Once a junction box is set on a solar module, the leads at its two ends are pressed flat. The foot that does this is yours.

It hangs under the moving plate of a guided pneumatic cylinder. The plate is 40 mm in x and 62 in y, with two M5 threads at x = -13 and 13 mm, y = 0, 10 mm deep. The box under it is 70 mm long in y, 18 wide and 18 high, centred, and must not be touched. Press the leads between 5 and 13 mm from each end of the box, over at least 35 mm in x.

The cylinder, bore 20 mm at 6 bar, pushes with up to 188 N. The module is glass, so no sharp edges. 500 a year.

The foot has to press on both sides of something that it may not touch, so it is a bridge: a block of 6061-T6, 44 by 100 mm and 31 high, with an arch milled through it.

The arch is 76 mm wide and 22 high, which leaves 3 mm at each end of the box and 4 above it. Two pads remain, each 12 mm by 44, and cover the leads from 3 to 15 mm beyond the box. Together they spread 188 N over about 1,050 mm², or 0.18 MPa, which is gentle on glass.

The roof is 9 mm thick. Taken as free from the screws outward, it sees 94 N × 44 mm and about 13 MPa. The two M5 heads sit in 5.5 mm deep counterbores, so nothing hangs into the arch. The upright corners have a 3 mm radius, and tumbling rounds the other edges before the foot is anodised.

The part in OpenSCAD (millimetres):

```openscad
/* Press foot, drawn where it sits on the tool: the middle of the cylinder's plate is at x = -112, y = 0, its underside is at z = -198, and the foot hangs from it toward -Z. */

$fn = 96;
eps = 0.01;

CLEAR_5 = 5.5;

PRESS_X = -112;
PRESS_PLATE = -198;
PRESS_FOOT = [44, 100];
PRESS_FOOT_R = 3;
PRESS_SOLE = -229;
ARCH_W = 76;
ARCH_TOP = -207;
PRESS_FOOT_SPOTS = [[PRESS_X - 13, 0], [PRESS_X + 13, 0]];
PRESS_FOOT_HEADS = ARCH_TOP + 5.5;  // the screws' heads are sunk, clear of the box
HEAD_D = 10;

module outline(size, r) {
    offset(r = r) offset(delta = -r) square(size, center = true);
}

// A cylinder between two levels.
module rod(d, spot, start, end) {
    translate([spot[0], spot[1], start]) cylinder(d = d, h = end - start);
}

difference() {
    translate([PRESS_X, 0, PRESS_SOLE])
        linear_extrude(PRESS_PLATE - PRESS_SOLE) outline(PRESS_FOOT, PRESS_FOOT_R);

    for (spot = PRESS_FOOT_SPOTS) {
        rod(HEAD_D, spot, ARCH_TOP - eps, PRESS_FOOT_HEADS);
        rod(CLEAR_5, spot, PRESS_FOOT_HEADS - eps, PRESS_PLATE + eps);
    }

    translate([PRESS_X - 30, -ARCH_W / 2, PRESS_SOLE - eps])
        cube([60, ARCH_W, ARCH_TOP - PRESS_SOLE + eps]);
}
```
